An oil pump in a glider's dry hull must turn at 2,000 rpm from a motor that gives 0.17 N m at 5,600 rpm. Design the gear on the pump's 6 mm shaft, which has a flat 2.5 mm from its axis. It meets a stainless pinion of 20 teeth, module 1 and 20° pressure angle, on a shaft 38 mm away; the pinion's teeth lie 8 to 17 mm from the mounting plate. A cover leaves a radius of 30.5 mm round the pump's axis and 19 mm of height over the plate. The pair runs for about ten minutes at a time, without an oil bath, and the gear must come off for service. The need is 30 a year.

The speeds ask for 2.8:1, and 20 × 2.8 = 56 teeth also fits the 38 mm centres. The tip diameter is 58 mm, so 1.5 mm remains to the cover.

The pump side gets 0.17 × 2.8 = 0.48 N m, which is 17 N at the teeth. Over an 8 mm face that is only about 5 MPa at the root, so wear decides the material. Brass C360 runs well against stainless steel with little grease, and it turns and hobs cleanly.

The 8 mm face lies wholly within the pinion's 9 mm. A 16 mm hub, 7 mm long, brings the teeth level with the pinion's when it stands 1 mm off the plate. One M3 set screw in the hub bears on the shaft's flat. The web is a plain disc, with no lightening holes.

The model, in CadQuery:

```python
"""Pump gear."""

import math
import cadquery as cq

BACKLASH, HUB_LENGTH = 0.1, 7
PUMP_GEAR = dict(module=1, teeth=56, width=8, hub=16, bore=6)
SCREW = 3


def spur(gear, z=0):
    """Involute teeth of 20 degrees, the first on +x."""
    m, count = gear["module"], gear["teeth"]
    pitch_r, pressure = m * count / 2, math.radians(20)
    base, tip, root = pitch_r * math.cos(pressure), pitch_r + m, pitch_r - 1.25 * m

    def involute(a):
        return math.tan(a) - a

    def half(r):
        return (math.pi * m / 2 - BACKLASH) / 2 / pitch_r + involute(pressure) - involute(math.acos(base / r))

    def place(r, side, k):
        angle = 2 * math.pi * k / count + side * half(r)
        return r * math.cos(angle), r * math.sin(angle)

    outline = cq.Workplane("XY", origin=(0, 0, z)).moveTo(*place(root, -1, 0))
    for k in range(count):
        outline = (
            outline.threePointArc(place(pitch_r, -1, k), place(tip, -1, k))
            .lineTo(*place(tip, 1, k))
            .threePointArc(place(pitch_r, 1, k), place(root, 1, k))
        )
        if k < count - 1:
            outline = outline.lineTo(*place(root, -1, k + 1))
    return outline.close().extrude(gear["width"])


def gear_screw(gear):
    """Tapped to the bore."""
    return cq.Workplane("YZ", origin=(0, 0, HUB_LENGTH / 2)).circle(SCREW / 2).extrude(gear["hub"])


gear = PUMP_GEAR

wheel = (
    cq.Workplane("XY")
    .circle(gear["hub"] / 2)
    .extrude(HUB_LENGTH)
    .union(spur(gear, HUB_LENGTH))
    .faces("<Z")
    .workplane(origin=(0, 0, 0))
    .hole(gear["bore"])
    .cut(gear_screw(gear))
)

result = wheel
```
